Design the outer tube of a telescopic thigh support, for one side of a knee exerciser. Lengths count from the calf pivot's axis toward the hip.
- A 16 mm tube slides inside. It reaches 260 mm back from the hip axis, which is set 260 to 400 mm from the calf pivot.
- At the hip end, a guide collar with a 20.2 mm bore laps 10 mm over the outside. A 4 mm stop pin enters from below, 5 mm from the tube's end.
- Welded bosses on the outer side: M5 pivots at 0 and 105 mm, with their threads tapped right through after welding, and an M6 clamping knob at 186 mm that must reach the inner tube.
- A push-in plug closes the calf end.
- A stalled drive may press across the tube at the 105 mm pivot with about 600 N, in the plane of swing. The tube is held at the calf pivot and the hip.
- 300 a year.

The collar and the sliding tube fix both diameters closely: 20 mm outside, with a 1.8 mm wall that leaves a 16.4 mm bore. S235 tube welds readily to the bosses, and only needs sawing and drilling.

The tube runs from −14 to 204 mm. At the longest setting the inner tube's end stands at 140 mm, so 64 mm still overlap, four times its diameter.

The worst bending is at the 105 mm pivot: 600 × 105 × 295 / 400 = 46.5 N m. On a section modulus of 430 mm³ that is 108 MPa, under half of the steel's yield. The boss's hole there is in the outer side, near the neutral axis.

All holes go through one wall only. Those under the pivots are 5.5 mm, so the tap runs out freely. The knob's is 6.6 mm and lets the stud through. The 4 mm pin hole is at 199 mm, underneath.

CAD program (build123d, mm):

```python
"""Near thigh tube."""

from build123d import *

NEAR = -1
LOWER_ARM = 105
TUBE_D, TUBE_WALL = 20, 1.8
THIGH_TUBE_ENDS = (-14, 204)  # from the calf pivot's axis
THIGH_KNOB_AT = 186
PIN_D = 4
PIN_BACK = 5
THIGH_PIN_TURN = 0
KNOB_HOLE_D = 6.6
TAP_CLEAR_D = 5.5  # in the tube under each pivot boss, so that the thread runs right through


def outward(side, lean=90):
    """Turns +Z from upright toward that side."""
    return Rot(-side * lean, 0, 0)


def holes_at(places, d, depth):
    """Plain holes, each sunk along -Z of its place."""
    return [place * Solid.make_cylinder(d / 2, depth, Plane((0, 0, -depth))) for place in places]


def tube(d, wall, ends):
    with BuildPart() as part:
        with BuildSketch(Plane.YZ.offset(ends[0])):
            Circle(d / 2)
            Circle(d / 2 - wall, mode=Mode.SUBTRACT)
        extrude(amount=ends[1] - ends[0])
    return part.part


THIGH_PIN_X = THIGH_TUBE_ENDS[1] - PIN_BACK


def outer_tube(ends, knob_x, knob_lean, side, pin_x, pin_turn):
    stock = tube(TUBE_D, TUBE_WALL, ends)
    with BuildPart() as part:
        add(stock)
        add(holes_at([Pos(knob_x, 0, 0) * outward(side, knob_lean) * Pos(0, 0, TUBE_D)], KNOB_HOLE_D, TUBE_D), mode=Mode.SUBTRACT)
        add(holes_at([Pos(pin_x, 0, 0) * Rot(pin_turn, 0, 0)], PIN_D, TUBE_D), mode=Mode.SUBTRACT)
    return part.part


stock = outer_tube(THIGH_TUBE_ENDS, THIGH_KNOB_AT, 90, NEAR, THIGH_PIN_X, THIGH_PIN_TURN)
places = (0, LOWER_ARM)
side = NEAR

with BuildPart() as part:
    add(stock)
    add(holes_at([Pos(x, 0, 0) * outward(side) * Pos(0, 0, TUBE_D) for x in places], TAP_CLEAR_D, TUBE_D), mode=Mode.SUBTRACT)

result = part.part
```
